In a servo's gear train this wheel takes the drive from a 9-tooth pinion of module 0.4, shifted +0.45, at 9 mm centres and 4:1. Heights are from the top of the output gear's teeth, below: the driving teeth span −0.1 to 3.0 mm, and a bush closes the room at 3.2 mm. The output gear's 6.7 mm shaft rises 11 mm from this wheel's axis. The wheel sits on a 14-tooth, module 0.4 steel pinion, shifted +0.5, whose teeth are turned down to 5.8 mm between 0.7 and 3.1 mm. It must pass 0.83 N m at stall, in grease. 100,000 a year.

Torque settles the material. With 36 teeth the pitch radius is 7.2 mm, so stall puts 0.83 N m / 7.2 mm = 115 N on a tooth. Over a 2.2 mm face that is roughly 370 MPa at the root, too much for brass, so the wheel is case-hardened steel, turned from bar, broached and hobbed.

A profile shift of −0.45 matches the pinion and keeps the centres at 9 mm. The outside comes to 14.8 mm, which passes the output shaft with 0.2 mm to spare.

The wheel lies 0.7 mm above the output gear's teeth, and its pinion's end stands 0.2 mm proud to run against the bush. Its hole is broached to the outline of the pinion's teeth, tight only on their tips. The flanks take the torque, so a light press is enough.

The model, in build123d:

```python
"""Third wheel. z = 0 is its underside, 0.7 above the top of the output gear's teeth.

PINION_3 and WHEEL_3 each begin with a height above the servo's bottom face, which is not used here.
"""

from functools import cache
from math import acos, cos, pi, radians, sin, tan
from build123d import *

MESH_3, MESH_4 = (0.4, 9, 36, 0.45, 0.04), (0.4, 14, 41, 0.5, 0.04)
PRESSURE_ANGLE = 20
STUB_PRESS = 0.02
SLIP = 0.01
LEAD_IN = 0.3
PINION_3 = (30, 6.7, 2.4, 5.8)
WHEEL_3 = (34.3, 2.2)
HUB_D, HUB_BORE, HUB_H, HUB_DEPTH = 9.4, 7.2, 5.5, 3.5  # for a wheel with a raised hub; this one has none, and uses only HUB_H, to cut its hole right through
UP = (Align.CENTER, Align.CENTER, Align.MIN)


def level(z):
    return Plane.XY.offset(z)


def tip_d(module, teeth, shift):
    return module * (teeth + 2 + 2 * shift)


def root_d(module, teeth, shift):
    return module * (teeth - 2.5 + 2 * shift)


def pinion_of(mesh):
    return mesh[0], mesh[1], mesh[3]


def wheel_of(mesh):
    return mesh[0], mesh[2], -mesh[3]


def backlash_of(mesh):
    return mesh[4]


def half_tooth(r, module, teeth, shift, backlash=0):
    """Half the angle that an involute tooth takes up at radius r."""
    a = radians(PRESSURE_ANGLE)
    at = acos(min(module * teeth / 2 * cos(a) / r, 1))
    return (pi / 2 + 2 * shift * tan(a) - backlash / module) / teeth + tan(a) - a - tan(at) + at


def polar(r, a):
    return r * cos(a), r * sin(a)


def gear_outline(module, teeth, shift, backlash=0):
    """Spur teeth, the first on +x, drawn a little past the blank. Each involute is an arc, without the hob's root fillet"""
    root, tip = root_d(module, teeth, shift) / 2, tip_d(module, teeth, shift + 0.02) / 2
    foot = max(root, module * teeth / 2 * cos(radians(PRESSURE_ANGLE)))
    flank = [(r, half_tooth(r, module, teeth, shift, backlash)) for r in (foot, (foot + tip) / 2, tip)]
    pitch, wide, land = 2 * pi / teeth, flank[0][1], flank[2][1]
    edges = []
    for a in (k * pitch for k in range(teeth)):
        for side in (-1, 1):
            edges.append(Edge.make_three_point_arc(*[polar(r, a + side * h) for r, h in flank]))
            if foot > root:
                edges.append(Edge.make_line(polar(root, a + side * wide), polar(foot, a + side * wide)))
        edges.append(Edge.make_line(polar(tip, a - land), polar(tip, a + land)))
        edges.append(Edge.make_three_point_arc(*[polar(root, a + h) for h in (wide, pitch / 2, pitch - wide)]))
    return Face(Wire(edges))


def tooth_gaps(z, gear, backlash=0):
    """The sketch that cuts the teeth into a turned blank."""
    with BuildSketch(level(z)) as gaps:
        Circle(tip_d(*gear) / 2 + 1)
        add(gear_outline(*gear, backlash), mode=Mode.SUBTRACT)
    return gaps.sketch


def stub_pilot(mesh):
    """The drilled hole of a wheel before it is broached."""
    return round(root_d(*pinion_of(mesh)) + 0.15, 1)


def stub_socket(mesh, pinion):
    """The broached hole that takes a pinion's stub: a slip fit on the flanks, and tight on the round tooth tips."""
    with BuildSketch() as socket:
        add(gear_outline(*pinion_of(mesh), -SLIP))
        Circle((pinion[3] - STUB_PRESS) / 2, mode=Mode.INTERSECT)
        Circle(stub_pilot(mesh) / 2 + 0.06)
    return socket.sketch


def keyed_wheel(mesh, face, socket, hub=False):
    """A wheel with a broached hole for its pinion's stub; with hub, it also gets a raised cup, which this wheel does without."""
    gear = wheel_of(mesh)
    with BuildPart() as wheel:
        Cylinder(tip_d(*gear) / 2, face, align=UP)
        extrude(tooth_gaps(0, gear, backlash_of(mesh)), face, mode=Mode.SUBTRACT)
        if hub:
            Cylinder(HUB_D / 2, HUB_H, align=UP)
            chamfer(wheel.edges().group_by(Axis.Z)[-1], LEAD_IN)
            Cylinder(HUB_BORE / 2, HUB_DEPTH, align=UP, mode=Mode.SUBTRACT)
        extrude(socket, HUB_H, dir=(0, 0, 1), mode=Mode.SUBTRACT)
    return wheel.part


@cache
def make_wheel_3():
    return keyed_wheel(MESH_3, WHEEL_3[1], stub_socket(MESH_4, PINION_3))


result = make_wheel_3()
```
